In the lowest joint of a robot arm, cables pass through a motor shaft that spins at 3200 rpm. This part keeps them off it. Distances run from its stop, along the joint's axis.

- Upper end: a steel hub with a 32.8 mm bore, 13.5 mm deep, and at 0 a lip with a 30 mm hole. The hub turns slowly with the arm, and the part turns with it.
- Shaft: bore 34 mm, from 17 to 124 mm. No contact.
- Lower end: a fixed plastic guide with a 33.1 mm bore from 128.1 to 132.1 mm, its first millimetre a funnel. A lip with a 30 mm hole follows.
- The cable bundle is 26 mm across and pushes sideways.
- It warms by up to 40 K, in damp air.
- It is bonded into the hub first; the two are then fitted together, blind, from above.
- 2,000 a year.

The cables need a smooth, light, insulating liner, so I use PA6 tube, 33 mm outside and 30 mm inside. That leaves 0.5 mm to the spinning shaft all round and 2 mm round the bundle.

Stock tube is not round enough to fit hub and guide. Both ends are therefore turned to 32.7 mm, over 14.5 mm at the top and 6 mm at the bottom. The top is bonded into the hub against its lip. The bottom runs loose in the guide, with 0.4 mm of play on the diameter, so it can turn and the cables cannot push it onto the shaft.

The tube is 131.1 mm long and ends 1 mm before the guide's lip. Warming by 40 K adds 131 × 0.00008 × 40 = 0.4 mm, which leaves 0.6 mm for swelling. Dry PA6 can grow by more than that in damp air, so the tube is conditioned before its ends are turned. Each end has a slim outside cone, 1.2 mm long, which leads it into the hub and finds the funnel blind. The bores are chamfered to spare the cables.

The model, in FreeCAD:

```python
"""Cable tube 32. Keeps the harness off the fast shaft; bonded in the sensor's hub, against its lip.
z points up the joint's axis: the stop, from which the brief measures downward, lies at z = 37, and the lower end at z = -94.1."""

import FreeCAD as App
import Part
from FreeCAD import Vector

BOARD = 1.6

SPIGOT = 2.5  # the sensor's pilot in the gear's output; a wave washer lies between it and the front bearing, whose outer ring floats
BEARING_LIP = 1
BRAKE_PILOT = 1.5
RECESS, NOSE_GAP = 2, 0.2  # the motor housing's pilot in the gear, and its gap to the floor, which an O-ring closes
PLATE_T = 2.8
END_TURN_ROOM = 2  # from the winding to any metal
BRAKE_POST = 6  # carries the encoder board
TUBE_SKIM, TUBE_JOURNAL, TUBE_CONE = 0.3, 6, (0.3, 1.2)  # both ends of a cable tube are turned to size, and have a lead-in
TUBE_PLAY = 1  # at its free end, for heat and damp
MOUTH = 2
GUIDE_LIFT = 5

# Size 32. z is the joint's axis: 0 at the seat of the gear's flange, the output above, the motor below.
back = 18
out_z = 25
bearing_w = 7
shaft_bore = 34
stack = 23
overhang = 5.5
brake_w = 16
sensor_t = 14

housing_top = -back + RECESS - NOSE_GAP
stack_top = housing_top - PLATE_T - END_TURN_ROOM - overhang
stack_foot = stack_top - stack
wall_top = stack_foot - overhang - END_TURN_ROOM
rear_bearing = wall_top - BEARING_LIP - bearing_w
housing_end = rear_bearing - BRAKE_PILOT
brake_end = housing_end - brake_w
board_z = brake_end - BRAKE_POST
web_z = out_z + sensor_t
tube_top = web_z - MOUTH
tube_d = shaft_bore - 1
tube_bore = tube_d - 3
tube_seat = tube_d - TUBE_SKIM


def tube_end(face, way, length):
    """One end of a cable tube, from its face inward: outside, then inside."""
    seat, bore, (taper, cone_length) = tube_seat / 2, tube_bore / 2, TUBE_CONE
    return [(seat - taper, face), (seat, face + way * cone_length), (seat, face + way * length), (tube_d / 2, face + way * length)], [(bore + 0.3, face), (bore, face + way * 0.5)]


top, top_bore = tube_end(tube_top, -1, tube_top - out_z + SPIGOT)
tail, tail_bore = tube_end(board_z - BOARD - GUIDE_LIFT + TUBE_PLAY, 1, TUBE_JOURNAL)

profile = [Vector(r, 0, h) for r, h in top + tail[::-1] + tail_bore + top_bore[::-1]]
outline = Part.Face(Part.makePolygon(profile + profile[:1]))

result = outline.revolve(Vector(0, 0, 0), Vector(0, 0, 1), 360)
Part.show(result)
```
